Inside a robot's screen head, one part ties everything to the post on which the head nods. 100 a year.

Datum: the post's front face on the centre line; x sideways, y forward, z above the tilt axis.
- Post: 25 mm wide, ending at z = 128, with M5 clearance holes at z = 90 and 118.
- Display: four M4 threads at x ±100, z 82 and 182, on the plane y = 82.5. Its cable goes back to the computer.
- Face shell: four M4 inserts at x ±157, z 85 and 195, on the same plane.
- Back shell: four supports with M4 threads run rearward from x ±75, z 88 and 178.
- Computer: 72 × 68 mm, standing behind the post's front plane, M3 threads at x ±28, z 148 and 200.
- Loads: 60 N rearward at z = 221; 17 N m about the upright axis.

Display and face shell share one plane, 82.5 mm ahead of the post. A hat section bridges that in one piece: two wings in front, two legs, and a web on the post. It is 3 mm 5052-H32, laser cut and bent four times, 332 mm wide and 138 high.

The web is screwed to the post with two M5 screws into clinch nuts. It rises past the post's end, and there the computer is screwed to its rear face. The wings have plain holes for display, face shell and rear supports. Each also has a 56 × 70 opening, one of which passes the display's cable.

The web is the weak place. With the legs 88 mm apart, 17 N m puts 193 N on each. About 30 mm from the post's edge that bends the web with 5.8 N m. But the post backs only the lowest 56 mm of the web, and the leg that pulls forward bends it right up to the screws: 193 N at 44 mm is 8.5 N m, on 56 mm less two holes of 6.4. In 2 mm sheet that would make 295 MPa, and 5052-H32 yields at about 160, so the web would stay bent. In 3 mm it makes 131 MPa. Round the two screws it will be more, so this needs a test.

The wings grow rearward from the display's plane, so the designer of the rear supports is asked to make them 169 mm long instead of 170. The two screws through the 15 mm post are 25 mm long, as 20 would only end level with the clinch nuts.

CAD program (CadQuery, mm):

```python
"""Head frame. A hat section: its wings carry the display and the face shell (the rim), its web is screwed to the head post.

Here forward is -y, and the post's front face lies at y = -7.5; z counts from the floor, with the tilt axis at 990.
"""

import cadquery as cq


def four(x, y, at=(0, 0)):
    return [(at[0] + i * x, at[1] + j * y) for j in (-1, 1) for i in (-1, 1)]


SHEET_T = 3  # bent aluminium; at 2 the web would yield at the post's screws
HEAD_POST = (25, 15)
POST_SCREW_Z = (1080, 1108)
FRAME_Y, FRAME_Z, FRAME_X, FRAME_LEG_X = -90, (1062, 1200), 166, 44
VESA, RIM_BOSSES, PILLARS = four(100, 50, (0, 1122)), four(157, 55, (0, 1130)), four(75, 45, (0, 1123))  # VESA 200 x 100
COMPUTER, COMPUTER_Z = (72, 68, 22), 1164
CLEAR = {3: 3.4, 4: 4.5, 5: 5.5, 6: 6.6}  # ISO 273 clearance holes
CLINCH = {3: (4.2, 6.3, 1.5), 4: (5.4, 7.9, 2), 5: (6.4, 8.7, 2)}  # self-clinching nuts: hole, body, height


def bores(plane, points, diameter, depth):
    """Holes into the open part, from the plane against its normal."""
    return plane.pushPoints(points).circle(diameter / 2).extrude(-depth)


def facing(y, z=0):
    """A plane that looks forward: x to the right, y up."""
    return cq.Workplane("XZ", origin=(0, y, z))


def corner_holes(size, at=(0, 0), edge=5):
    return four(size[0] / 2 - edge, size[1] / 2 - edge, at)


WEB_Y = -HEAD_POST[1] / 2
COMPUTER_HOLES = corner_holes(COMPUTER, (0, COMPUTER_Z), 8)

wing, web = FRAME_Y + SHEET_T, WEB_Y - SHEET_T
leg_in, leg_out = FRAME_LEG_X - SHEET_T / 2, FRAME_LEG_X + SHEET_T / 2
half = [(leg_in, web), (leg_in, FRAME_Y), (FRAME_X, FRAME_Y), (FRAME_X, wing), (leg_out, wing), (leg_out, WEB_Y)]
frame = (
    cq.Workplane("XY", origin=(0, 0, FRAME_Z[0]))
    .polyline(half + [(-x, y) for x, y in reversed(half)])
    .close()
    .extrude(FRAME_Z[1] - FRAME_Z[0])
)

# bends: inside radius SHEET_T, outside radius 2 * SHEET_T
for x, y, radius in [
    (leg_out, wing, SHEET_T),
    (leg_in, web, SHEET_T),
    (leg_in, FRAME_Y, 2 * SHEET_T),
    (leg_out, WEB_Y, 2 * SHEET_T),
]:
    for side in (-1, 1):
        corner = (side * x, y, sum(FRAME_Z) / 2)
        frame = frame.edges("|Z").edges(cq.selectors.NearestToPointSelector(corner)).fillet(radius)

windows = cq.Sketch().push([(-122, 1122), (122, 1122)]).rect(56, 70).reset().vertices().fillet(10)
frame = (
    frame.cut(facing(FRAME_Y).placeSketch(windows).extrude(-SHEET_T))
    .cut(bores(facing(FRAME_Y), VESA + RIM_BOSSES + PILLARS, CLEAR[4], SHEET_T + 1))
    .cut(bores(facing(WEB_Y - SHEET_T), [(0, z) for z in POST_SCREW_Z], CLINCH[5][0], SHEET_T + 1))
    .cut(bores(facing(WEB_Y - SHEET_T), COMPUTER_HOLES, CLEAR[3], SHEET_T + 1))
)

result = frame
```
